Part of a bottle gripper: the frame between an air cylinder, two fingers and a bell that centres the bottle. Heights count from the cylinder's front face, x is the fingers' direction.
- Cylinder: 32 mm square, centring nose 12 mm across and 3 high, four M3 screws on a 24 mm square with 5.5 mm heads, tightened from the bottle's side.
- Crosshead on the piston rod: 34 (x) × 12 × 12 mm, centre at 15, moving from 12 to 23. It must not turn.
- Fingers: 6 mm thick, swinging on 3 mm pins at x = ±8, height 53.
- Bell: seat 10 mm across at height 58, held by an M4 stud on the axis.
- Loads: 121 N from the piston; a 50 N knock along x at the bell's mouth, 86 mm beyond its seat.
- 15,000 a year.

Seen from the side, the frame is a foot, two cheeks and a bridge, the same all through. I have that section extruded in 6061-T6, saw it to 32 mm and mill away the flanks. At 15,000 a year the extrusion die saves milling out the window.

The window is 13 mm wide, so the 12 mm crosshead slides freely, and the cheeks stop it once it has turned 4.6° either way. The fingers stop it sooner: over their 6 mm they have 0.1 mm of play on their own pins and 0.2 mm on those by which the crosshead moves them, together 2.9° at most, as their slots also hold them sideways. So the crosshead can't turn round with the rod, but it is kept in line only to within 3°, not dead straight. The cheeks are 2.5 mm thick and milled to 12 mm wide, which lets the crosshead's ends and the fingers stand out on both sides. At 18 mm over the cheeks, the M3 heads and a key still pass beside them.

The knock decides the cheeks: 50 N × 134 mm on two sections of 2.5 × 12 gives about 56 MPa, well inside the alloy's strength.

The 5 mm foot is bored 12.04 for the nose. The 10 mm bridge has two 6.3 mm slots for the fingers, press-fit holes for their pins and the M4 thread between them.

CAD program (OpenSCAD, mm):

```openscad
// Yoke.

$fn = 96;
eps = 0.01;

FIT = 0.02;
PRESS = 0.01;
CYLINDER_SIDE = 32;
TIE = 24;
NOSE = 12;
YOKE_FOOT = 5;
YOKE_LENGTH = 58;
YOKE_DEPTH = 18;
YOKE_WINDOW = 13;
YOKE_WAIST = 12;
YOKE_HEAD = 24;
YOKE_BRIDGE = 10;
YOKE_WEB = 6.5;
PIVOT_X = 8;
PIVOT_Z = 53;
FINGER_PIN = 3;
CROSSHEAD = [34, 12, 12];
FINGER_T = 6;
FINGER_PLAY = 0.3;
CLEARANCE = 3.4;  // M3

module tie_rods() {
    for (x = [-1, 1], y = [-1, 1])
        translate([x * TIE / 2, y * TIE / 2, 0])
            children();
}

// The extruded section of the yoke: foot, two cheeks and a bridge.
module yoke_section() {
    difference() {
        union() {
            translate([-CYLINDER_SIDE / 2, 0])
                square([CYLINDER_SIDE, YOKE_FOOT]);
            translate([-YOKE_DEPTH / 2, 0])
                square([YOKE_DEPTH, YOKE_LENGTH]);
        }
        translate([-YOKE_WINDOW / 2, YOKE_FOOT])
            square([YOKE_WINDOW, YOKE_LENGTH - YOKE_FOOT - YOKE_BRIDGE]);
    }
}

// What is milled from the +x side of the yoke, as a sketch through (x, z) points.
module yoke_flank() {
    waist = YOKE_WAIST / 2;
    head = YOKE_HEAD / 2;
    neck = YOKE_LENGTH - YOKE_BRIDGE;
    offset(r = 4.5) offset(delta = -4.5)
        polygon([
            [waist, YOKE_FOOT],
            [CYLINDER_SIDE - 6, YOKE_FOOT],
            [CYLINDER_SIDE - 6, YOKE_LENGTH + 5],
            [head, YOKE_LENGTH + 5],
            [head, neck],
            [waist, neck]
        ]);
}

// The slot on +x in which a finger swings, with the cutter's round corners.
module finger_slot(web) {
    width = FINGER_T + FINGER_PLAY;
    offset(r = 2.4) offset(delta = -2.4)
        translate([web / 2, -width / 2])
            square([CROSSHEAD[0] / 2, width]);
}

module yoke() {
    difference() {
        rotate([90, 0, 90])
            linear_extrude(CYLINDER_SIDE, center = true)
                yoke_section();

        for (turn = [0, 180])
            rotate([0, 0, turn]) {
                rotate([90, 0, 0])
                    linear_extrude(2 * YOKE_DEPTH, center = true)
                        yoke_flank();
                translate([0, 0, YOKE_LENGTH - YOKE_BRIDGE - eps])
                    linear_extrude(YOKE_BRIDGE + 2 * eps)
                        finger_slot(YOKE_WEB);
                translate([PIVOT_X, 0, PIVOT_Z])
                    rotate([90, 0, 0])
                        cylinder(r = FINGER_PIN / 2 - PRESS, h = YOKE_DEPTH + 2, center = true);
            }

        translate([0, 0, -eps]) {
            cylinder(r = NOSE / 2 + FIT, h = YOKE_FOOT + 2 * eps);
            cylinder(r = 2, h = YOKE_LENGTH + 2 * eps);
            tie_rods()
                cylinder(d = CLEARANCE, h = YOKE_FOOT + 2 * eps);
        }
    }
}

yoke();
```
